- Carries one driven wheel's 20 mm axle in a tug's drive unit.
- Datum: outer face of the 7.94 mm side plate, outward positive. The plate has a 58.4 mm bore and four M6 threads on a 71 mm circle.
- Outer bearing: sealed 6204 (47 x 14), from -7.9 to +6.1 mm. It must hold the axle both ways lengthwise.
- Inner bearing: sealed 6004 (42 x 12), from -51.9 to -39.9 mm. It must be free to move lengthwise, and goes in from the inner end, already on the axle.
- The chain runs from +14 mm outward. Within 50 mm of the axis the plate's outer face is otherwise free.
- Loads: about 460 N upward and 275 N in the direction of travel at the tyre, 62 mm out; chain pull up to 1,400 N, 21 mm out.
- Needed: 300 a year. The bearings will be replaced in service.

Two bearings 45 mm apart must share one axis, so both seats belong in one piece, bored in one chucking. I turn it from C45 bar and black it.

The bore is 42 mm from the inner end to the 6204's shoulder, then 47 mm to the outer end. The 6004 can slide in the long bore, while the 6204 is trapped between the 2.5 mm shoulder and a circlip in a 49.5 mm groove. Pulling that circlip frees the bearing for replacement.

The 58 mm barrel passes through the side plate and leaves 8 mm of wall round the small bearing and 5.5 mm round the large one. An 84 mm flange, 6 mm thick, lies on the plate's outer face and takes four M6 screws. The heads clear the barrel by 1.5 mm. The barrel ends 12.1 mm out, just short of the chain.

The model, in build123d:

```python
"""Hub housing. Its axis is z, outward positive; the side plate's outer face lies at z = 67.94, not at 0."""

from build123d import *

HEAVY_T = 7.94
CLEAR = {3: 3.4, 4: 4.5, 5: 5.5, 6: 6.6, 8: 9, 10: 11, 12: 13}
AXLE_X = (16, 137)
SIDE_PLATE_X = 60
BARREL_D, HUB_FLANGE_D, HUB_FLANGE_T, HUB_PCD, HUB_END_X = 58, 84, 6, 71, 80
HUB_FLANGE_X = SIDE_PLATE_X + HEAVY_T
HUB_SCREWS = [(s * HUB_PCD / 8 ** 0.5, t * HUB_PCD / 8 ** 0.5) for s in (-1, 1) for t in (-1, 1)]
BEARING_6204, BEARING_6004 = (20, 47, 14, 28.6), (20, 42, 12, 27)  # bore, outside, width, inner ring
FIXED_BEARING_X = 60
HUB_GROOVE = (49.5, 1.85)  # DIN 472 47 x 1.75


def turned(profile):
    """A piece turned about z from its half section, given as (radius, z)."""
    with BuildPart() as piece:
        with BuildSketch(Plane.XZ):
            Polygon(*profile, align=None)
        revolve(axis=Axis.Z)
    return piece.part


def circles(points, d):
    with BuildSketch() as sketch:
        with Locations(*points):
            Circle(d / 2)
    return sketch.sketch


def hub_housing_profile():
    """The 6004 floats in the long bore; the 6204 lies between shoulder and circlip."""
    start, barrel_r, flange_r, flange = AXLE_X[0] - 2, BARREL_D / 2, HUB_FLANGE_D / 2, HUB_FLANGE_X + HUB_FLANGE_T
    small, large, groove = BEARING_6004[1] / 2, BEARING_6204[1] / 2, FIXED_BEARING_X + BEARING_6204[2]
    outside = [(barrel_r - 1, start), (barrel_r, start + 1), (barrel_r, HUB_FLANGE_X), (flange_r, HUB_FLANGE_X), (flange_r, flange), (barrel_r, flange), (barrel_r, HUB_END_X - 0.5), (barrel_r - 0.5, HUB_END_X)]
    inside = [(large + 0.5, HUB_END_X), (large, HUB_END_X - 0.5), (large, groove + HUB_GROOVE[1]), (HUB_GROOVE[0] / 2, groove + HUB_GROOVE[1]), (HUB_GROOVE[0] / 2, groove), (large, groove),
              (large, FIXED_BEARING_X), (small, FIXED_BEARING_X), (small, start + 0.5), (small + 0.5, start)]
    return outside + inside


with BuildPart() as housing:
    add(turned(hub_housing_profile()))
    extrude(Plane.XY.offset(HUB_FLANGE_X) * circles(HUB_SCREWS, CLEAR[6]), HUB_FLANGE_T, mode=Mode.SUBTRACT)

result = housing.part
```
